A drone's compass stands on a small folding mast. Design its fixed half, which sits on the hub; 300 a year.

Datum: the centre of four M2.5 screws on the flat deck, on a 19 x 17 mm rectangle. The screws are 8 mm long and need 4 mm for the thread below a 2 mm deck. The mast folds down at 45 degrees to the rectangle's sides. Call that direction X.

The pivot is an M3 screw along Y, 10.5 mm above the deck. The mast's ear is 3.5 mm thick and lies on the -Y side of the centre plane. Its flat end reaches 4.5 mm below the pivot, upright and folded, and needs something to stop on. A disc spring squeezes the joint with 350 N. A collar on the mast, bore 8 and outside 11.5 mm, screws down to 7 mm above the pivot and must lock it upright there. The mast weighs about 40 g.

With a 40 g mast the loads are small, so the stops and the lock set the shape. I mill it from one piece of 6061.

The base is 25 x 23 mm, turned 45 degrees to the fold, and 2 mm thick, which leaves the 8 mm screws their 4 mm of thread.

A step 14 mm long and 7 mm wide rises to 6 mm, exactly 4.5 mm below the pivot. The mast's ear lands flat on it both upright and folded, so one face makes both stops.

The foot's own ear is 9 mm wide and 3.5 mm thick, on the +Y side, with a 3.2 mm hole for the pivot screw. It ends 7 mm above the pivot. Its upper corner toward +X is left square and lies 4.5 mm out, under the collar's rim, which covers 4 to 5.75 mm. Screwed down, the collar bears on that corner, and the mast cannot tip toward +X. The other upper corner is rounded.

CAD program (build123d, mm):

```python
"""Mast foot. X is the way that the mast folds; the base lies square to the screws' rectangle, at 45 degrees to X."""

import math
from build123d import *

M25_CLEAR = 2.7
M3_CLEAR = 3.2
PIVOT_R = 100
FORK_SCREW_X, FORK_SCREW_Y = (-32, -13), 8.5
FORK_MIDDLE_R = PIVOT_R + sum(FORK_SCREW_X) / 2
FOOT_L, FOOT_W, FOOT_T = 25, 23, 2
EAR_W = 9
EAR_T = 3.5
MAST_PIVOT_Z = 10.5
STEP_L = 14
COLLAR_SEAT = 7
MAST_HEADING = -45  # from the 19 mm side of the screws' rectangle to X
BASE = (Align.CENTER, Align.CENTER, Align.MIN)


def turned(x, y, angle):
    """The point (x, y) turned about the origin."""
    c, s = math.cos(math.radians(angle)), math.sin(math.radians(angle))
    return x * c - y * s, x * s + y * c


def nearest(sketch, *points):
    return [sketch.vertices().sort_by_distance(p)[0] for p in points]


FORK_SCREWS = [(x, s * FORK_SCREW_Y) for x in FORK_SCREW_X for s in (-1, 1)]
FOOT_SCREWS = [(PIVOT_R + x - FORK_MIDDLE_R, y) for x, y in FORK_SCREWS]

with BuildPart() as foot:
    with BuildSketch():
        RectangleRounded(FOOT_L, FOOT_W, 3, rotation=-MAST_HEADING)
        with Locations([turned(x, y, -MAST_HEADING) for x, y in FOOT_SCREWS]):
            Circle(M25_CLEAR / 2, mode=Mode.SUBTRACT)
    extrude(amount=FOOT_T)
    Box(STEP_L, 2 * EAR_T, MAST_PIVOT_Z - EAR_W / 2, align=BASE)  # the step on which the mast's ear stops
    with BuildSketch(Plane.XZ) as ear:  # the collar bears on its square corner
        Rectangle(EAR_W, MAST_PIVOT_Z + COLLAR_SEAT, align=(Align.CENTER, Align.MIN))
        fillet(nearest(ear, (-EAR_W / 2, MAST_PIVOT_Z + COLLAR_SEAT)), EAR_W / 2)
        with Locations((0, MAST_PIVOT_Z)):
            Circle(M3_CLEAR / 2, mode=Mode.SUBTRACT)
    extrude(amount=-EAR_T)

result = foot.part
```
